A delivery robot's cabin is open at the front, so its rear must brace it sideways between floor and roof plate, against about 100 N from a push at the top and the weight above on a slope, yet come off to let the liner out backwards. From the cabin's middle, the plates' inner faces lie at 158 mm up and down, each with a notch 40.2 mm wide whose front edge is 251.8 mm back; the side walls' outer faces lie at 197 mm, with M4 nuts 173 mm back and 100 mm up and down. The liner reaches 251 mm back with 60 mm corners, a foam pad 40 mm square on the rear panel presses on the middle of its back, panel ribs and blocks fill the last 12 mm before each plate, and 600 walls are needed a year.

One sheet that wraps round the liner can reach both side walls and both plates. It is 1.5 mm 5052, laser-cut, with its two corners rolled to an inside radius of 61 mm. It passes 1 mm behind the liner.

The main height is 284 mm, which clears the ribs. Only two tongues, 40 mm wide, go on into the plates' notches, 3.5 mm deep, and carry the sideways force without a screw. Four M4 screws hold the ends to the side walls, so the wall comes straight off to the rear.

Five windows lighten it and leave four diagonals from the tongues to the sides, each about 47 mm wide. The middle window also lets the foam pad through to the liner. Two share the 100 N at a tongue: 100 / (2 × 0.70) = 71 N each. A strip of that section buckles at about 400 N over 150 mm.

The part in OpenSCAD (millimetres):

```openscad
// Back wall. It wraps round the liner and screws to the side walls; its tongues sit in the floor and roof plates.

$fn = 96;

PLATE_IN = 158;
PLATE_T = 4;
WALL_X = 197;
// the back wall braces a cabin sideways
BACK_Y = 252;
BACK_T = 1.5;
BACK_R = 61;
BACK_HALF = 142;
BACK_FRONT = 161;
BACK_SCREW_Y = 173;
BACK_SCREW_Z = 100;
BACK_DIAMOND = [105, 108];
BACK_CORNER = [50, 122, 126];
TONGUE_W = 40;
CLEAR_M4 = 4.5;
PLATE_OUT = PLATE_IN + PLATE_T;
SIDES = [1, -1];
TONGUE_HALF = PLATE_OUT - 0.5;
eps = 0.01;

// Area inside the bent sheet, grown by t, with concentric bends.
module outline(t) {
    x = WALL_X - BACK_R;
    offset(r = BACK_R + t, $fn = 360)
        translate([-x, 0])
            square([2 * x, BACK_Y - BACK_R]);
}

// Section of bent sheet: the metal lies outside the inner face.
module bent_section() {
    x = WALL_X + BACK_T + 1;
    intersection() {
        difference() {
            outline(BACK_T);
            outline(0);
        }
        translate([-x, BACK_FRONT])
            square([2 * x, BACK_Y + BACK_T + 1 - BACK_FRONT]);
    }
}

// They leave four diagonals, from the tongues to the sides.
module back_windows() {
    u = BACK_DIAMOND[0];
    v = BACK_DIAMOND[1];
    near = BACK_CORNER[0];
    side = BACK_CORNER[1];
    top = BACK_CORNER[2];
    offset(r = 6) offset(delta = -6) {
        polygon([[u, 0], [0, v], [-u, 0], [0, -v]]);
        for (i = SIDES, j = SIDES)
            polygon([[i * near, j * top], [i * side, j * near], [i * side, j * top]]);
    }
}

difference() {
    union() {
        linear_extrude(height = 2 * BACK_HALF, center = true)
            bent_section();
        // tongues
        translate([-TONGUE_W / 2, BACK_Y, -TONGUE_HALF])
            cube([TONGUE_W, BACK_T, 2 * TONGUE_HALF]);
    }
    translate([0, BACK_Y + BACK_T + eps, 0])
        rotate([90, 0, 0])
            linear_extrude(height = BACK_T + 2 * eps)
                back_windows();
    // screws to the side walls
    for (end = SIDES)
        translate([0, BACK_SCREW_Y, end * BACK_SCREW_Z])
            rotate([0, 90, 0])
                cylinder(d = CLEAR_M4, h = 2 * (WALL_X + BACK_T + 1), center = true);
}
```
